- One fixed shaft across a robot carries both suspension arms.
- Datum: middle of the robot, x across.
- It is held in two reamed 15 H7 blocks, 20 mm wide, centred on x ±119, by a set screw in each.
- The arms swing 8° each way on PTFE-lined bushes of 15 mm bore. With their flanges they reach from x ±129 to ±161.
- Something must keep each arm from sliding off, with about 0.3 mm of play. A brake leaves room out to x ±168.
- On each side a tyre pushes up with 163 N at x ±217 and a castor with 92 N at ±145; three times that on a bump.
- It runs 50 mm above wet, mopped floors. Yearly need: 50.

The tyres sit well outboard of the blocks, so bending decides. About a block's middle the moment is 163 × 98 + 92 × 26 N mm, or 18 N m, and 55 N m on a bump. In a 15 mm shaft that gives 168 MPa; a 12 mm one would see about 325 MPa, above the 240 MPa or so at which 303 yields.

I turn it from stainless 303, which cuts well and needs no coating that would wear off under the bushes. It is then ground to 14.96 mm: PTFE linings want a smooth surface, and the shaft must still slide through both blocks.

The length is 322.6 mm, which leaves 0.3 mm beyond the flange at each end. An M5 thread, 12 mm deep, in each end face takes a screw and washer to keep the arm on. These threads lie where there is hardly any bending. Chamfers of 1 mm protect the linings as the shaft goes in.

The part in build123d (millimetres):

```python
"""Pivot shaft, drawn upright: z runs along the robot's x, and z = 0 is the shaft's left end, at x -161.3."""

from build123d import *

PIVOT_D, PIVOT_FIT, PIVOT_END_PLAY, PIVOT_CHAMFER, SHORT_THREAD = 15, 0.04, 0.3, 1, 12
BUSH_T = 1
CARRIER_X = 145
CARRIER_W = 30
PIVOT_L = 2 * (CARRIER_X + CARRIER_W / 2 + BUSH_T + PIVOT_END_PLAY)
UP = (Align.CENTER, Align.CENTER, Align.MIN)


def seat(at, way):
    """The place of a screw or unit that bears at a point and faces one way."""
    return Plane(origin=at, z_dir=way).location


d = PIVOT_D - PIVOT_FIT
length = PIVOT_L
thread = 5
depth = SHORT_THREAD
lead_in = PIVOT_CHAMFER

with BuildPart() as part:
    Cylinder(d / 2, length, align=UP)
    chamfer(part.edges().filter_by(GeomType.CIRCLE), lead_in)
    with Locations(seat((0, 0, 0), (0, 0, -1)), (0, 0, length)):
        Hole(thread / 2, depth)

result = part.part
```
